A lifting patient table hides its mechanism behind nested covers, and the lowest moving one is made of two identical halves, so 1,200 a year. It slides over a plinth of 1,000 x 330 mm that ends 275 mm above the floor, and inside an upper cover of 1,032 x 407 mm inner size, whose long walls end in lips reaching in to 189 mm from the centre line; those lips pick it up, and at full lift their upper face is at 473.5 mm. At the bottom it rests with its lower edge 101 mm up while the deck's underside comes down to 323 mm, and two 3 mm thick straps of the upper cover land on its top edge, beneath the deck; 6 mm thick sliding shoes inside the end walls join the halves by M4 screws 60 mm from the joint, 25 mm from the top and bottom edges, and hanger screws stand at x ±470, 194 mm out.

Height comes first. Resting at 101 mm under a deck at 323, with a 3 mm strap between them, the cover must be lower than 219 mm. Picked up at 473.5, it must still overlap the plinth at 275, so it needs about 200. I take 215 mm: 4 mm stays free at the bottom and 15 mm of overlap at the top.

Each half is folded from 1.5 mm DC01 steel, which stands knocks from feet and beds, and powder-coated. It has one long wall and two returns, 1,016 mm outside and 185 mm deep, with 0.5 mm left between the halves. The shoes then fit between cover and plinth with 0.5 mm a side.

The top of the long wall folds outward by 14.5 mm and hooks over the upper cover's lip by 10.5 mm. This flange ends at x ±450, so the hanger screws pass beside it. Two 4.5 mm holes in each return take the shoe's screws.

The model, in OpenSCAD:

```openscad
// Lower cover: its front half. z = 0 is the floor and y = 0 the joint; it is drawn partway up, with its lower edge at 135 mm.

$fn = 96;
eps = 0.01;

clearance = 4.5;  // for M4
skin_t = 1.5;
skin_r = 3;
skirt = [508, 185];
skirt_z = [135, 350];
skirt_lip = 16;
hang_x = 470;
joint_gap = 0.25;

lip_x = hang_x - 20;
lip_r = skin_t;
lip_h = 8;
relief = 2;

shoe_screw_y = -60;
shoe_screw_z = [skirt_z[0] + 25, skirt_z[1] - 25];


module rounded_rect(size, r) {
    offset(r = r)
        square([size[0] - 2 * r, size[1] - 2 * r], center = true);
}

// A rectangle down and left of the origin, rounded only at the origin.
module rounded_corner(w, h, r) {
    hull() {
        translate([-r, -r]) circle(r);
        translate([-w, -h]) square([w, h - r]);
        translate([-w, -h]) square([w - r, h]);
    }
}

// The front half of a cover: a long wall and two short ones that end at the joint.
module half_cover() {
    translate([0, 0, skirt_z[0]])
        linear_extrude(skirt_z[1] - skirt_z[0])
            difference() {
                rounded_rect(2 * skirt, skin_r + skin_t);
                rounded_rect(2 * (skirt - [skin_t, skin_t]), skin_r);
                translate([-skirt[0] - 1, -joint_gap])
                    square([2 * skirt[0] + 2, skirt[1] + 1]);
            }
}

// Room for the lip's bend, with a relief at each end.
module lip_notch() {
    depth = skin_t + lip_r + relief;
    translate([-lip_x - relief, -skirt[1] - eps, skirt_z[1] - depth])
        cube([2 * (lip_x + relief), skin_t + 2 * eps, depth + eps]);
}

// A lip folded outward off the top of the long wall.
module cover_lip() {
    translate([-lip_x, -skirt[1] + skin_t, skirt_z[1]])
        rotate([90, 0, 90])
            linear_extrude(2 * lip_x)
                difference() {
                    rounded_corner(skirt_lip, lip_h, lip_r + skin_t);
                    translate([-skin_t, -skin_t])
                        rounded_corner(skirt_lip, lip_h, lip_r);
                }
}

module shoe_screw_holes() {
    for (side = [-1, 1], z = shoe_screw_z)
        translate([side * (skirt[0] - skin_t / 2), shoe_screw_y, z])
            rotate([0, 90, 0])
                cylinder(d = clearance, h = skin_t + 1, center = true);
}

module lower_cover() {
    difference() {
        half_cover();
        lip_notch();
        shoe_screw_holes();
    }
    cover_lip();
}

lower_cover();
```
